- The middle piece of an Oldham coupling between a stepper and a ball screw. It must pass on rotation without play while the two shafts lie slightly out of line.
- Two stainless hubs, Ø16, face each other 2.2 mm apart. Each has a slot across its face, 4.00 ±0.01 mm wide and 2.5 mm deep; the slots stand at right angles.
- From the motor hub's face as datum: the motor shaft, Ø5, reaches to 1.7 mm, and the screw's tail, Ø4.8, starts at 2.7 mm.
- Torque up to 0.22 N m in both directions, at 90 rpm.
- It turns in a Ø17.5 bore, greased, and should push no thrust into the motor.
- 120 a year; assembly may select pieces to fit.

Play is the enemy here, yet the disc has to slide in both slots. Acetal slides well on stainless steel and gives a little, so a tongue can fit its slot with no gap and still move under a finger's push.

The blank is turned to Ø16 and 6.6 mm long, and one tongue is milled on each face, square to the other, which leaves a 2 mm web. The tongues are 4.00 ±0.02 mm wide. Holding them closer in plastic would cost more than picking a disc for each pair of hubs. A 0.5 mm lead-in starts them into the slots.

Each tongue is 2.3 mm high and stops 0.3 mm short of the slot's floor, and the web has 0.1 mm at each hub, so no thrust passes.

The Ø6.5 hole clears both shaft ends. It leaves two tongue halves of 4.75 mm, and at 0.22 N m the pressure on them is about 2.4 MPa.

CAD program (FreeCAD, mm):

```python
"""Coupling disc. The motor hub's face lies at z = 96.3, and the screw is toward +z."""

import FreeCAD as App
import Part
from FreeCAD import Vector

HUB_D = 16
TONGUE_W = 4
TONGUE_H = 2.5
TONGUE_LEAD_IN = 0.5
DISC_Z = (96.4, 98.4)
DISC_HOLE_D = 6.5

(low, high), r, tongue = DISC_Z, HUB_D / 2, TONGUE_H - 0.2
bottom, top = low - tongue, high + tongue

# The blank is oversize; the ring trims it to the hub's diameter
size = HUB_D + 2
start = -size / 2
disc = Part.makeBox(size, size, high - low, Vector(start, start, low))


def tongue_profile(root, tip, lead_in):
    """Across the tongue: (offset from the middle, z), with the lead-in at the tip."""
    w = TONGUE_W / 2
    return [
        (-w, root),
        (-w, lead_in),
        (-w + TONGUE_LEAD_IN, tip),
        (w - TONGUE_LEAD_IN, tip),
        (w, lead_in),
        (w, root),
        (-w, root),
    ]


lower_points = [Vector(start, y, z) for y, z in tongue_profile(low, bottom, bottom + TONGUE_LEAD_IN)]
lower = Part.Face(Part.makePolygon(lower_points)).extrude(Vector(size, 0, 0))

upper_points = [Vector(x, start, z) for x, z in tongue_profile(high, top, top - TONGUE_LEAD_IN)]
upper = Part.Face(Part.makePolygon(upper_points)).extrude(Vector(0, size, 0))

disc = disc.multiFuse([lower, upper]).removeSplitter()

ring = Part.makeCylinder(r, top - bottom, Vector(0, 0, bottom))
ring = ring.cut(Part.makeCylinder(DISC_HOLE_D / 2, top - bottom + 2, Vector(0, 0, bottom - 1)))

result = disc.common(ring).removeSplitter()
Part.show(result)
```
